The top piece of a gripper, between its actuator and the robot. z = 0 is the actuator's top face, 42 mm across; angles run from +x.

**Robot side.** An M8 screw on the axis, entering up to 12 mm, between two 6 mm dowels 29 mm apart on a line at -60 degrees. Nothing may stand above this face.

**Actuator side.** A boss 18.96 mm across and 1.8 mm high, with a steel disc flush in its top. Six round-ended notches in the rim, 7.2 mm wide and 4.3 mm deep, centred at radius 18 mm, every 60 degrees from -90. Those at -30, 90 and 210 degrees hold screw heads that stay below the face. The other three are free to key the cap.

**Clamping.** Three M4 screws at -90, 30 and 150 degrees, radius 18 mm, into threads 12.2 mm deep that start at z = -29.

Loads: 727 N pull, and 157 N sideways at z = -70.2. Keep it light. We build 1,500 a year.

The M8 screw sets the height. It needs 12 mm above the disc at z = 1.8, so the cap is 14 mm high. The thread fills the 12.1 mm above a recess that clears the boss by 0.1 mm.

It is turned from 6061 bar, then milled, reamed and anodised black. At 14 mm high, slots 4.2 mm deep sink the 4 mm heads 0.2 mm below the top and put their seats at z = 9.8. An M4 x 50 screw then enters its thread by 11.2 mm, short of the thread's 12.2 mm, at 727 / 3 = 242 N in a straight pull. Slots 4 mm deep would bring the heads flush and leave nothing for tolerance: one cut 0.1 mm shallow would let a full 4 mm head stand 0.1 mm above the robot's face.

Three legs, 7.1 mm wide and 4 mm long, key into the free notches and stay 0.3 mm off their floors, so the cap's face takes the clamping. The screws run down through the legs. A 19 mm bore centres the cap on the boss.

The dowel holes are reamed 9 mm deep and keep 2.3 mm of metal to the nearest head slot. They share the robot's side load, which tips the joint with 157 N x 84.2 mm = 13.2 N m.

CAD program (CadQuery, mm):

```python
"""Mounting cap. The face toward the robot; its three legs key it to the actuator."""

import math
import cadquery as cq

BODY_D = 42
CAP_H = 14
EDGE, LEAD = 0.2, 0.3  # broken edge, lead-in
FLOAT = 0.1  # play of what must not be clamped
DRILL_POINT = 140
REAM_STOCK, REAM_ROOM = 0.15, 0.6  # a reamed hole is drilled so much smaller and deeper
CLEAR_DRILL = {2.5: 2.9, 4: 4.3}
STOP_DISC_T = 1.5
STOP_DISC_GAP = 0.3
UPPER_BOSS_D, UPPER_BOSS_H = 19, STOP_DISC_GAP + STOP_DISC_T
SCREW_CIRCLE_R = 18
CAP_SCREW_ANGLE = -90
CAP_SCREW = (4, 50)
LEG_W, LEG_H = 7.1, 4
HEAD_SLOT_W, HEAD_SLOT_H = 7.5, 4.2  # sinks the 4 mm heads 0.2 below the face
MOUNT_THREAD, MOUNT_MOUTH = 8, 9
DOWEL_D, DOWEL_R, DOWEL_ANGLE, DOWEL_EDGE = 6, 14.5, -60, 0.1
DOWEL_DEPTH = 9


def polar(r, angle):
    return r * math.cos(math.radians(angle)), r * math.sin(math.radians(angle))


def thirds(first):
    return [polar(SCREW_CIRCLE_R, first + 120 * k) for k in range(3)]


CAP_SCREWS = thirds(CAP_SCREW_ANGLE)
DOWELS = [polar(DOWEL_R, DOWEL_ANGLE), polar(-DOWEL_R, DOWEL_ANGLE)]


def turned(*points):
    """The half section through (r, z) points, revolved about z."""
    return cq.Workplane("XZ").polyline(points).close().revolve(360, (0, 0), (0, 1))


def rim_slots(workplane, width, first, count=3):
    """Round-ended slots that run from the screw circle out through the rim."""
    return workplane.polarArray(SCREW_CIRCLE_R + width / 2, first, 360, count).slot2D(2 * width, width)


def reamed(d, depth, lead=LEAD, room=REAM_ROOM):
    """The cutter of a reamed blind hole, its mouth at the origin."""
    drill_r = (d - REAM_STOCK) / 2
    point_h = drill_r / math.tan(math.radians(DRILL_POINT / 2))
    return turned(
        (0, 0),
        (d / 2 + lead, 0),
        (d / 2, -lead),
        (d / 2, -depth),
        (drill_r, -depth),
        (drill_r, -depth - room),
        (0, -depth - room - point_h),
    )


CAP_RECESS_H = UPPER_BOSS_H + FLOAT
MOUTH_EDGE = (MOUNT_MOUTH - MOUNT_THREAD) / 2

cap = turned(
    (0, -LEG_H),
    (BODY_D / 2 - EDGE, -LEG_H),
    (BODY_D / 2, -LEG_H + EDGE),
    (BODY_D / 2, CAP_H - LEAD),
    (BODY_D / 2 - LEAD, CAP_H),
    (0, CAP_H),
)
around_legs = rim_slots(cq.Workplane("XY").circle(BODY_D), LEG_W, CAP_SCREW_ANGLE).extrude(-LEG_H)
bore = turned(
    (0, 0),
    (UPPER_BOSS_D / 2 + LEAD, 0),
    (UPPER_BOSS_D / 2, LEAD),
    (UPPER_BOSS_D / 2, CAP_RECESS_H),
    (MOUNT_THREAD / 2, CAP_RECESS_H),
    (MOUNT_THREAD / 2, CAP_H - MOUTH_EDGE),
    (MOUNT_MOUTH / 2, CAP_H),
    (0, CAP_H),
)
head_slots = rim_slots(cq.Workplane("XY", origin=(0, 0, CAP_H)), HEAD_SLOT_W, CAP_SCREW_ANGLE).extrude(-HEAD_SLOT_H)
cap = cap.cut(around_legs).cut(bore).cut(head_slots)

cap = (
    cap.faces(">Z")
    .edges()
    .filter(lambda e: e.geomType() == "LINE" or e.radius() < MOUNT_THREAD / 2)
    .chamfer(EDGE)
)

cap = (
    cap.faces(">Z")
    .workplane(origin=(0, 0, CAP_H))
    .pushPoints(CAP_SCREWS)
    .hole(CLEAR_DRILL[CAP_SCREW[0]])
)

dowel_hole = reamed(DOWEL_D, DOWEL_DEPTH, DOWEL_EDGE)
for x, y in DOWELS:
    cap = cap.cut(dowel_hole.translate((x, y, CAP_H)))

result = cap
```
